- Turns a toothed belt toward its spool inside a winch. The belt's teeth face this part.
- Belt: GT2, 2 mm pitch, 6 mm wide.
- It sits on a steel shaft, 9.2 mm across, between a bearing's face (z 0) and the underside of a gear (z 7.6). The belt's lower edge must run at z 0.9.
- The shaft belongs to the gear train and turns at another speed than the belt: about 5.4 turns to the belt's 8.2 on a 44 mm circumference.
- Belt pull reaches 216 N with a wrap of 40 degrees, at up to 90 rpm.
- A fixed pad, 16 mm across, surrounds the bearing at z 0.
- No regular oiling. 8,000 a year.

Shaft and belt disagree on speed, so the pulley runs loose on the shaft: its bore is 9.35 mm on 9.2. The belt presses it with 2 x 216 x sin 20° = 148 N. Over the bore that is 148 / (9.2 x 7.3) = 2.2 MPa at low speed, which acetal on smooth steel bears without oil.

It has 22 teeth, so the belt drives it and doesn't rub its own teeth on a plain drum. The outside is 13.5 mm, which still leaves 1.3 mm of wall under the tooth gaps.

A flange, 17 mm across and 0.8 mm thick, carries the belt's lower edge at just z 0.9. The body fills the space from 0.1 to 7.4 mm, so it floats by 0.3 mm and can't wander.

It is moulded with the parting line at the flange's top. The gate enters the flange's rim, where its mark touches neither belt nor shaft.

CAD program (FreeCAD, mm):

```python
"""Guide pulley. Runs free on the gear train's shaft. The belt's toothed side goes round it; its back bends only on the spool.
The bearing's face, z 0 in the brief, lies at z 4.4 here (PAD_Z)."""

import math
import FreeCAD as App
import Part
from FreeCAD import Vector

BELT_TOOTH = 0.75
DRAFT = 1
PULLEY_FLANGE_D = 17
PULLEY_FLANGE_T = 0.8
GEAR_Z = 12
PULLEY_BORE = 9.35
BEARING_W = 3.5
BEARING_Z = 0.9
PAD_Z = BEARING_Z + BEARING_W
END_FLOAT = 0.2
ROLLER_TEETH = 22
ROLLER_D = 13.5


def slope(angle):
    return math.tan(math.radians(angle))


def peg(d, z0, z1, angle=DRAFT):
    """A round boss or hole, d across at z0, narrowing toward z1."""
    tip = d / 2 - abs(z1 - z0) * slope(angle)
    return Part.makeCone(d / 2, tip, abs(z1 - z0), Vector(0, 0, z0), Vector(0, 0, z1 - z0))


def pulley_teeth(z):
    """22 GT2 teeth: 44 mm of belt a turn."""
    radius = ROLLER_D / 2
    groove_r = 1.2 / 2
    bottom = radius - (2 * BELT_TOOTH + 0.1) / 2
    centre = bottom + groove_r
    mouth = math.sqrt(radius**2 - groove_r**2)
    pitch = 360 / ROLLER_TEETH

    def at(x, y, angle):
        a = math.radians(angle)
        return Vector(x * math.cos(a) - y * math.sin(a), x * math.sin(a) + y * math.cos(a), z)

    edges = []
    for i in range(ROLLER_TEETH):
        a = 90 + i * pitch
        p1 = at(mouth, -groove_r, a)
        p2 = at(centre, -groove_r, a)
        p3 = at(centre, groove_r, a)
        p4 = at(mouth, groove_r, a)
        edges += [
            Part.LineSegment(p1, p2).toShape(),
            Part.Arc(p2, at(bottom, 0, a), p3).toShape(),
            Part.LineSegment(p3, p4).toShape(),
            Part.Arc(p4, at(radius, 0, a + pitch / 2), at(mouth, -groove_r, a + pitch)).toShape(),
        ]
    return Part.Face(Part.Wire(edges))


low, high = PAD_Z + 0.1, GEAR_Z - END_FLOAT
pulley = pulley_teeth(low).extrude(Vector(0, 0, high - low))
pulley = pulley.fuse(peg(PULLEY_FLANGE_D, low + PULLEY_FLANGE_T, low))  # carries the belt's edge; its rim overhangs the bearing's pad and takes the gate
bore = Part.makeCylinder(PULLEY_BORE / 2, high - 0.3 - low, Vector(0, 0, low))
bore = bore.fuse(Part.makeCone(PULLEY_BORE / 2, PULLEY_BORE / 2 + 0.3, 0.3, Vector(0, 0, high - 0.3)))
pulley = pulley.cut(bore).removeSplitter()

result = pulley
Part.show(result)
```
